- Joins a folding rotor arm to a cargo drone's frame. One design serves all four corners, two of them turned over.
- Datum: the 16 mm fold pin's axis; x out along the arm, y toward the folding side, z along the pin.
- Frame: flat face at x −70; M10 threads at y ±30, z ±26; two 8 mm dowels at y ±40, standing out 8 mm.
- Arm's end: 92 × 92 mm, and 94 across its bush flanges. Up to x 52 it is only two ears, 10 thick and 72 apart; folded, it takes the heads of the frame's M10 screws between them. It folds 100° toward +y and needs a stop at both ends.
- Latch: its foot lies on y −55, with M8 screws at x 20.5 and 48.5 and an 8 mm dowel at x 34.5. It pulls 7.5 kN along x.
- Harness: 44 mm across, along x through the frame's face.
- Antenna stud: M10 at x −48, from either end of the pin.
- Load: 1,840 N at x 830, leaning 15° from z toward either side.
- Outdoors; 4,000 a year.

The arm brings 1,840 × 830 = 1.53 kN m. Two cheeks 102 mm apart take 15 kN each, and one takes half the latch's pull besides: under 150 MPa on a 16 mm hole in 7.9 mm of 7075-T6.

At the frame, 1,840 × 900 and the lean put up to 19 kN on one M10. The base wall there is 14.5 thick.

The shape is a channel, open toward +y. Its 9 mm back wall stops the open arm, and holds the latch's threads and dowel. The edge of the base wall stops the arm at 100°. The slot is 94.2 wide, which leaves the bushes 0.2 of play. A 48 × 56 window in the back wall saves about 65 g.

It is forged as a channel, then milled all over; both pin holes are reamed in one pass. Above and below are alike, so it can be turned over.

The part in build123d (millimetres):

```python
"""Hinge fork."""

import math
from collections import namedtuple
from build123d import *

Bore = namedtuple("Bore", "at along d depth kind", defaults=["drill"])  # kind: drill, tap or ream
Pin = namedtuple("Pin", "grip head_d head_h flats flat_z")
DOWN = (0, 0, -1)
PITCH = {3: 0.5, 4: 0.7, 5: 0.8, 6: 1.0, 8: 1.25, 10: 1.5, 12: 1.75, 20: 1.5, 25: 1.5}  # ISO 261, coarse; M20 and M25 fine
CLEAR = {3: 3.4, 4: 4.5, 5: 5.5, 6: 6.6, 8: 9.0, 10: 11.0, 12: 12.5}
SIDES = (1, -1)
LEAD_IN = 0.5  # chamfer at the mouth of a fit
DOWEL_D, DOWEL_L = 8, 16  # ISO 2338


def sin(a):
    return math.sin(math.radians(a))


def cos(a):
    return math.cos(math.radians(a))


def tan(a):
    return math.tan(math.radians(a))


def corners(x, y):
    return [(x, y), (-x, y), (-x, -y), (x, -y)]


FOLD = 100
SOCKET_HALF = 46
POST_X = 130
PIN_D = 16
FORK_BASE, FORK_TIP, FORK_OPEN, FORK_BACK = -70, 112, 50, -55
FORK_GAP, FORK_HALF, FORK_TIP_HALF, FORK_STEP, FORK_CORNER = SOCKET_HALF + 1.1, 55, 51.5, 20, 10.5  # the socket's ears are faced, so the hinge has 0.2 of end play
FORK_WALL_X = -(SOCKET_HALF - FORK_OPEN * cos(FOLD)) / sin(FOLD)  # the folded socket stops on this wall's edge
FORK_PLAN = [(FORK_BASE, FORK_BACK), (FORK_TIP, FORK_BACK), (FORK_TIP, -24), (FORK_STEP + 10, FORK_OPEN), (FORK_BASE, FORK_OPEN)]
FORK_BOLTS, FORK_DOWELS = corners(30, 26), [(40, 0), (-40, 0)]
FORK_WINDOW = (-18, 48, 56)  # in the back wall: middle, length, height
CABLE_WAY_D = 44
ANTENNA_X = -48  # its tip stands outside the circle of the upper blades
LATCH_POST = Pin(2 * SOCKET_HALF, 22, 27, 17, 5)
LATCH_REACH = 68
LATCH_HOLES = (-22, -50)
LATCH_PRESS = 0.04
LATCH_DOWEL_X = -36
LATCH_X = POST_X + LATCH_POST.flats / 2 - LATCH_REACH - LATCH_PRESS
FORK_BASE_HOLES = [*[Bore((FORK_BASE, y, z), (1, 0, 0), CLEAR[10], 16) for y, z in FORK_BOLTS], *[Bore((FORK_BASE, y, z), (1, 0, 0), DOWEL_D, DOWEL_L / 2 + 1, "ream") for y, z in FORK_DOWELS]]
FORK_TAPS = [*[Bore((LATCH_X + x, FORK_BACK, 0), (0, 1, 0), 8, 12, "tap") for x in LATCH_HOLES],
             *[Bore((ANTENNA_X, 0, s * FORK_HALF), (0, 0, -s), 10, 17, "tap") for s in SIDES]]
FORK_PIN_HOLE = Bore((0, 0, FORK_HALF), DOWN, PIN_D, 2 * FORK_HALF + 1, "ream")
FORK_LATCH_HOLE = Bore((LATCH_X + LATCH_DOWEL_X, FORK_BACK, 0), (0, 1, 0), DOWEL_D, 10, "ream")


def turned(section, axis=Plane.XY):
    """A solid of revolution from its half section (radius, height)."""
    with BuildPart() as part:
        with BuildSketch(Plane(axis.origin, x_dir=axis.x_dir, z_dir=-axis.y_dir)):
            Polygon(*[p for p, q in zip(section, [*section[1:], section[0]]) if p != q], align=None)
        revolve(axis=Axis(axis.origin, axis.z_dir))
    return part.part


def sleeve(bore, d, z0, z1, axis=Plane.XY):
    return turned([(bore / 2, z0), (d / 2, z0), (d / 2, z1), (bore / 2, z1)], axis)


def along(at, way):
    return Plane(at, z_dir=way)


def slab(outline, z0, z1, corner=0, draft=0, plane=Plane.XY):
    """An outline with round corners, drawn at z0 and raised to z1; a positive draft narrows it on the way."""
    with BuildPart() as part:
        with BuildSketch(plane.offset(z0)) as plan:
            Polygon(*outline, align=None)
            if corner:
                fillet(plan.vertices(), corner)
        extrude(amount=abs(z1 - z0), dir=plane.z_dir * math.copysign(1, z1 - z0), taper=draft)
    return part.part


def oblong(length, width, x=0, y=0):
    return [(x + a, y + b) for a, b in corners(length / 2, width / 2)]


def drilled_depth(bore):
    return bore.depth + {"tap": 2 * PITCH.get(bore.d, 0), "ream": 1, "drill": 0}[bore.kind]


def drill(bores):
    """Cuts drilled, reamed and tapped holes, each with its drill's point, from the part in hand."""
    cutters = []
    for bore in bores:
        r, deep = bore.d / 2, drilled_depth(bore)
        core = r - PITCH[bore.d] / 2 if bore.kind == "tap" else r
        mouth = LEAD_IN * (bore.kind == "ream")
        cutters.append(turned([(0, -1), (r + mouth, -1), (r + mouth, 0), (r, mouth), (r, bore.depth), (core, bore.depth), (core, deep), (0, deep + core * tan(31))], along(bore.at, bore.along)))
    if cutters:
        add(cutters, mode=Mode.SUBTRACT)


def fork_plan():
    with BuildSketch() as plan:
        Polygon(*FORK_PLAN, align=None)
        fillet(plan.vertices().filter_by(lambda v: v.X > 0 and v.Y > FORK_BACK), 20)
    return plan.sketch


with BuildPart() as fork:
    extrude(fork_plan(), FORK_HALF, both=True)
    add(slab(oblong(300, 2 * FORK_GAP, FORK_WALL_X + 150), -FORK_OPEN - 1, SOCKET_HALF, FORK_CORNER, plane=Plane.XZ), mode=Mode.SUBTRACT)
    for s in SIDES:  # the cheeks are thinner beyond the pin
        add(slab(oblong(200, 200, FORK_STEP + 100), s * FORK_TIP_HALF, s * (FORK_HALF + 1)), mode=Mode.SUBTRACT)
    add(sleeve(0, CABLE_WAY_D, FORK_BASE, FORK_WALL_X + 1, Plane.YZ), mode=Mode.SUBTRACT)
    add(slab(oblong(*FORK_WINDOW[1:], FORK_WINDOW[0]), SOCKET_HALF - 1, 1 - FORK_BACK, FORK_CORNER, plane=Plane.XZ), mode=Mode.SUBTRACT)
    drill([FORK_PIN_HOLE, FORK_LATCH_HOLE, *FORK_BASE_HOLES, *FORK_TAPS])

result = fork.part
```
